Near each end of a small running robot's deck, a cross member has to hold four lengthwise beams upright. Measured from the centreline and the deck's underside, the beams are 1.1 mm thick and 3.5 mm deep, stand 8 and 23 mm to each side, and are notched there from their lower edge up to mid-depth, 1.2 mm wide; the deck is 49 mm wide and 1 mm thick, with two slots of 1.2 by 5.2 mm across it, 16 mm to each side. A leg can push one beam sideways with 0.35 N, 17.5 mm below the deck, in dry indoor use, and 40 of these members are needed a year.

The beams must not lean, so this piece locks into all four and into the deck. It is laser-cut from 1 mm card and glued.

It is 3.5 mm deep, like the beams. Four slots of 1.2 by 1.75 mm run down from its top edge and meet the beams' notches, so each pair halves together with the lower edges flush. Its 49 mm length matches the deck and leaves 0.9 mm of card outside the outer slots.

Two tabs, 5 mm long and 1 mm high, enter the deck with 0.1 mm at each end and finish flush on top.

The side push gives 0.35 x 17.5 = 6.1 N·mm. At a slot the section is 1 x 1.75² / 6 = 0.51 mm³, so the stress would be 12 MPa if the deck took no share.

The model, in build123d:

```python
"""End beam. Halved into all four lengthwise beams, which it holds upright.

Drawn flat: x runs across the deck from the centreline, y up from the deck's underside.
"""

from build123d import *

LEFT, RIGHT = -1, 1
ABOVE = (Align.CENTER, Align.MIN)
BELOW = (Align.CENTER, Align.MAX)
CARD = 1.0  # thickness of this piece and of the deck
SLOT = 1.2  # takes a 1.1 mm beam, with glue
WIDTH = 49
OUTER_Y = 23
INNER_Y = 8
BEAM_DEPTH = 3.5
TAB = 5
END_TABS = (-16, 16)

with BuildPart() as beam:
    with BuildSketch():
        Rectangle(WIDTH, BEAM_DEPTH, align=BELOW)
        with Locations(*[(y, 0) for y in END_TABS]):
            Rectangle(TAB, CARD, align=ABOVE)
        with Locations(*[(side * y, 0) for y in (INNER_Y, OUTER_Y) for side in (LEFT, RIGHT)]):
            Rectangle(SLOT, BEAM_DEPTH / 2, align=BELOW, mode=Mode.SUBTRACT)
    extrude(amount=CARD)

result = beam.part
```
